A sunroof pane needs a stiff edge member along its right side, bedded in the moulded rubber-like surround under the glass. Take y from the pane's front corner, z from the rail's underside, and the member's outer face as the side datum. The glass underside is at z = 39.8 mm, from 4.5 mm inward. Outside the datum, a carrier plate has M5 threads at y = 110, 300 and 495, and a hook has them at y = 1,029 and 1,043, all at z = 21.5; the pane's height must adjust 1 mm each way there. An 8 mm pin head projects inward at y = 60, z = 23. Between y = 560 and the hook nothing may hang below z = 28. Open, the 13 kg pane, whose glass runs from y = -29 to 1,086 at the middle, overhangs the carrier and meets 2 g bumps; closed, wind lifts this side with 335 N. Quantity: 30,000 a year.

An angle fits: a flange under the glass for the surround to grip, and a web outside for the screws. It is stamped from 3 mm S355, bent once and painted.

The flange is 18 mm wide with its top at 38.5 mm, leaving the surround's material between steel and glass. Eleven 4 mm holes let that material key through.

The web reaches down to z = 20 along the carrier, and to 28.5 over the pin head and behind y = 560. Ears drop to z = 14 at the screws, with upright slots 8 × 5.5 mm that give an M5 screw 1.5 mm each way.

The weakest place is y = 560, where the angle is 10 mm deep. At 2 g one side carries 0.114 N/mm over the last 526 mm: 15.8 N·m. With a second moment of about 475 mm⁴, and the lower edge 6.9 mm from the centroid, that is some 230 MPa without any help from the glass, so S355 is needed for margin and S235 would be at its limit.

The model, in OpenSCAD:

```openscad
// Reinforcement right.

$fn = 96;

CLEARANCE = 5.5;  // hole for an M5 screw
GLASS_TOP = 60;

// reinforcement
ANGLE_T = 3;
ANGLE_R = 3;
ANGLE_W = 18;
ANGLE_Y = [4, 1051];
ANGLE_TOP = 38.5;

// its web is shallower over the pivot pin, and where it passes over the roof
WEB_Z = [20, 28.5];
WEB_Y = [70, 85, 520, 560];

// slots level the pane
EAR_Y = [110, 300, 495];
EAR_Z = 21.5;
EAR_W = 26;
EAR_BOTTOM = 14;
EAR_SLOT = [8, CLEARANCE];

HOOK_EAR = 1021;
HOOK_SCREWS = [1029, 1043];

// the surround keys through these holes
KEY_D = 4;
KEY_X = -12.5;
KEY_Y = [30 : 100 : 1030];

EDGE_R = 2.5;
eps = 0.01;

function arc(centre, r, from, to, steps = $fn / 4) =
    [for (i = [0 : steps])
        let (a = from + (to - from) * i / steps)
        centre + r * [cos(a), sin(a)]];

// The lower edge of a reinforcement, front to rear: y, z.
function ear_edge() =
    let (
        deep = WEB_Z[0],
        shallow = WEB_Z[1],
        ears = [for (y = EAR_Y)
            let (a = y - EAR_W / 2, b = y + EAR_W / 2)
            each [[a, deep], [a, EAR_BOTTOM], [b, EAR_BOTTOM], [b, deep]]]
    )
    concat(
        [[ANGLE_Y[0], shallow], [WEB_Y[0], shallow], [WEB_Y[1], deep]],
        ears,
        [[WEB_Y[2], deep], [WEB_Y[3], shallow],
         [HOOK_EAR, shallow], [HOOK_EAR, EAR_BOTTOM], [ANGLE_Y[1], EAR_BOTTOM]]
    );

// Extrudes a y, z profile across the full width of the angle.
module across() {
    translate([-ANGLE_W - eps, 0, 0])
        rotate([90, 0, 90])
            linear_extrude(height = ANGLE_W + 2 * eps)
                children();
}

module angle() {
    bend = ANGLE_R + ANGLE_T;
    centre = [-bend, ANGLE_TOP - bend];
    translate([0, ANGLE_Y[1] + eps, 0])
        rotate([90, 0, 0])
            linear_extrude(height = ANGLE_Y[1] - ANGLE_Y[0] + 2 * eps)
                polygon(concat(
                    [[0, 0]],
                    arc(centre, bend, 0, 90),
                    [[-ANGLE_W, ANGLE_TOP], [-ANGLE_W, ANGLE_TOP - ANGLE_T]],
                    arc(centre, ANGLE_R, 90, 0),
                    [[-ANGLE_T, 0]]
                ));
}

module outline() {
    across()
        offset(r = -EDGE_R) offset(delta = EDGE_R)      // inner corners
            offset(r = EDGE_R) offset(delta = -EDGE_R)  // outer corners
                polygon(concat(
                    ear_edge(),
                    [[ANGLE_Y[1], GLASS_TOP], [ANGLE_Y[0], GLASS_TOP]]
                ));
}

module slots() {
    travel = EAR_SLOT[0] - EAR_SLOT[1];
    across()
        for (y = concat(EAR_Y, HOOK_SCREWS))
            hull()
                for (side = [-1, 1])
                    translate([y, EAR_Z + side * travel / 2])
                        circle(d = EAR_SLOT[1]);
}

module keys() {
    for (y = KEY_Y)
        translate([KEY_X, y, ANGLE_TOP - ANGLE_T - eps])
            cylinder(d = KEY_D, h = ANGLE_T + 2 * eps);
}

module reinforcement_right() {
    difference() {
        intersection() {
            angle();
            outline();
        }
        slots();
        keys();
    }
}

reinforcement_right();
```
